Fourteen magnets spin round the stator of a small motor, and this ring carries them and closes their magnetic circuit. Heights count from the mounting face.

The magnets are 3.8 mm wide and 1 mm thick, and stand from 4 to 12 mm on a 22.36 mm outside diameter. At the top, the aluminium bell enters the ring with a spigot of the same diameter, from 10.8 mm up to a stop face at 13 mm. Fourteen pockets in the spigot, up to 12 mm, take the magnets' upper ends. Underneath, the motor's leads pass out in a sleeve 2.2 mm high. Outside there is room up to 26 mm diameter.

It turns at up to 15,500 rpm in dry outdoor air. Each magnet weighs 0.23 g. Weight counts, as four motors fly on each craft. 2,000 a year.

The ring must be magnetic, so it is mild steel, turned inside and out from tube in one chucking so that bore and outside run true. Plating keeps off rust.

The bore is 22.4 mm, which leaves 0.02 mm a side for adhesive on spigot and magnets. It runs from 3 to 13 mm: 1 mm past the magnets at each end, up to the bell's stop face, and 0.8 mm clear of the lead sleeve.

The outside is 24 mm, a wall of 0.8 mm. Strength doesn't decide that: at top speed a magnet presses outward with about 6.5 N, and with the ring's own pull the hoop stress is only about 5 MPa. Flux does. At about 1 T, half a magnet sends 1.9 x 8 mm of flux into 0.8 x 10 mm of steel, or 1.9 T, about where mild steel saturates. A thicker wall would leak less, but each 0.1 mm adds 0.6 g. I accept the thin wall, and the motor's torque per ampere has to be measured.

The part in CadQuery (millimetres):

```python
"""Flux ring."""

import cadquery as cq

BELL_D = 24
RING_BORE = 22.4
Z_RING = 3
Z_SEAM = 13


def turned(*profile):
    """A solid of revolution about z from corners (diameter, z)."""
    return (
        cq.Workplane("XZ")
        .polyline([(d / 2, z) for d, z in profile])
        .close()
        .revolve(360, (0, 0, 0), (0, 1, 0))
    )


ring = turned(
    (RING_BORE, Z_RING),
    (BELL_D, Z_RING),
    (BELL_D, Z_SEAM - 0.2),
    (BELL_D - 0.4, Z_SEAM),
    (RING_BORE + 0.4, Z_SEAM),
    (RING_BORE, Z_SEAM - 0.2),
)

result = ring
```
